The loader's arm has a left and a right side, and each needs one straight member between its heel and its knee. Measure forward from the heel's pivot. The heel is a pair of 12 mm plates that reach forward to 1,139 mm at the top and 834 at the bottom. The knee, a similar pair, begins at 1,886 mm at the top and 2,075 at the bottom. Both pairs stand 80 mm apart, and your member goes between them. With the member level, its underside lies 68 mm below the pivot's centre. Both heel plates have a window, and in it a 14 mm hole goes across the member, 928 mm ahead of the pivot and 66 above it.

Digging with 25 kN at the bucket's edge bends each side with up to 31 kN m where the heel plates end. Uneven ground can put more than half on one side. Two thin leads, 7 and 6 mm, run along inside the right-hand member, out of reach of stones. Two members a year.

A closed section answers three points at once: it resists bending, it resists twist when one corner digs, and it hides the leads. I take S355 rectangular hollow section, 220 × 80 × 8 mm, standing upright, so its 80 mm width fits straight between the plates. This is not a common stock size. If no stockist has it, weld the same box from 8 mm S355 plate, with full-penetration seams along its four corners.

With rounded corners the section modulus is about 216 cm³. Then 31 kN m gives 143 MPa. If one side ever took everything it would be 287 MPa, still below the 355 MPa yield.

The length is 1,430 mm, from 700 to 2,130 mm ahead of the pivot. Measured along its own edges, it laps the heel plates by 436 mm at the top and 145 at the bottom, and the knee plates by 238 and 62. The long slanting laps bring the load in through the side walls gradually.

Work is two saw cuts, one 14 mm hole, drilled through both side walls in a jig, and rounding the inner edges of both ends. Left and right are the same part. The leads pass over those edges, and sharp from the saw they could chafe the leads through, so they are rounded to 2 mm before the beam is welded in.

CAD program (build123d, mm):

```python
"""Arm beam. It stands on its knee end: z runs back toward the heel, from 2,130 mm ahead of the pivot; x points up, and x = y = 0 is the middle of the section.
BEAM_X, BEAM_LOW and BEAM_HOLE are measured from the heel's pivot, backward and upward."""

import math
from collections import namedtuple
from build123d import *

Round = namedtuple("Round", "x y r")


def polar(radius, angle, centre=(0, 0)):
    return (centre[0] + radius * math.cos(math.radians(angle)), centre[1] + radius * math.sin(math.radians(angle)))


def heading(a, b):
    return math.degrees(math.atan2(b[1] - a[1], b[0] - a[0]))


def corners(x, y, centre=(0, 0)):
    return [(centre[0] + a * x, centre[1] + b * y) for a in (-1, 1) for b in (-1, 1)]


BEAM = (220, 80, 8)
BEAM_X = (-2130, -700)
BEAM_LOW = -68
BEAM_HOLE = (-928, 66)
BEAM_HOLE_D = 14
BEAM_END_R = 2  # of the inner edges at both ends: the leads pass over them
BEAM_L = BEAM_X[1] - BEAM_X[0]


def contour(*nodes):
    """A face through corners (x, y), rounded corners (x, y, radius) and circles, Round(x, y, r), that its sides touch."""
    if sum(a[0] * b[1] - b[0] * a[1] for a, b in zip(nodes, nodes[1:] + nodes[:1])) < -1e-6:
        nodes = nodes[::-1]
    sides = []
    for a, b in zip(nodes, nodes[1:] + nodes[:1]):
        ra, rb = (n.r if isinstance(n, Round) else 0 for n in (a, b))
        out = heading(a, b) - math.degrees(math.acos((ra - rb) / math.dist(a[:2], b[:2])))
        sides.append([Vector(polar(ra, out, a)), Vector(polar(rb, out, b))])
    ways = [(b - a).normalized() for a, b in sides]
    for k, node in enumerate(nodes):
        if len(node) == 3 and not isinstance(node, Round):
            back = node[2] * math.tan(math.radians(ways[k - 1].get_angle(ways[k]) / 2))
            sides[k - 1][1] -= ways[k - 1] * back
            sides[k][0] += ways[k] * back
    edges = []
    for k, (a, b) in enumerate(sides):
        if (a - sides[k - 1][1]).length > 1e-6:
            edges.append(Edge.make_tangent_arc(sides[k - 1][1], ways[k - 1], a))
        if (b - a).length > 1e-6:
            edges.append(Edge.make_line(a, b))
    return Face(Wire(edges))


def oblong(length, width, radius=0, centre=(0, 0)):
    points = corners(length / 2, width / 2, centre)
    return contour(*[(*points[k], radius) if radius else points[k] for k in (0, 2, 3, 1)])


def blank(outline, *holes):
    return Face(outline.outer_wire(), [hole.outer_wire() for hole in holes])


def rod(diameter, low, high, centre=(0, 0)):
    return Solid.make_cylinder(diameter / 2, high - low, Plane((*centre, low)))


def cut(tool, places=(Location(),)):
    add([place * one for place in places for one in (tool if isinstance(tool, list) else [tool])], mode=Mode.SUBTRACT)


def facing(origin, way, x_dir=None):
    return Location(Plane(origin=origin, x_dir=x_dir, z_dir=way))


def box_section(width, height, wall):
    return blank(oblong(width, height, 2 * wall), oblong(width - 2 * wall, height - 2 * wall, wall))


BEAM_HOLE_SEAT = facing((BEAM_HOLE[1] - BEAM_LOW - BEAM[0] / 2, BEAM[1] / 2, BEAM_HOLE[0] - BEAM_X[0]), (0, 1, 0))

with BuildPart() as p:
    extrude(box_section(*BEAM), BEAM_L)
    fillet([edge for end in p.faces().filter_by(Axis.Z) for wire in end.inner_wires() for edge in wire.edges()], BEAM_END_R)
    cut(rod(BEAM_HOLE_D, -BEAM[1], 0), [BEAM_HOLE_SEAT])

result = p.part
```
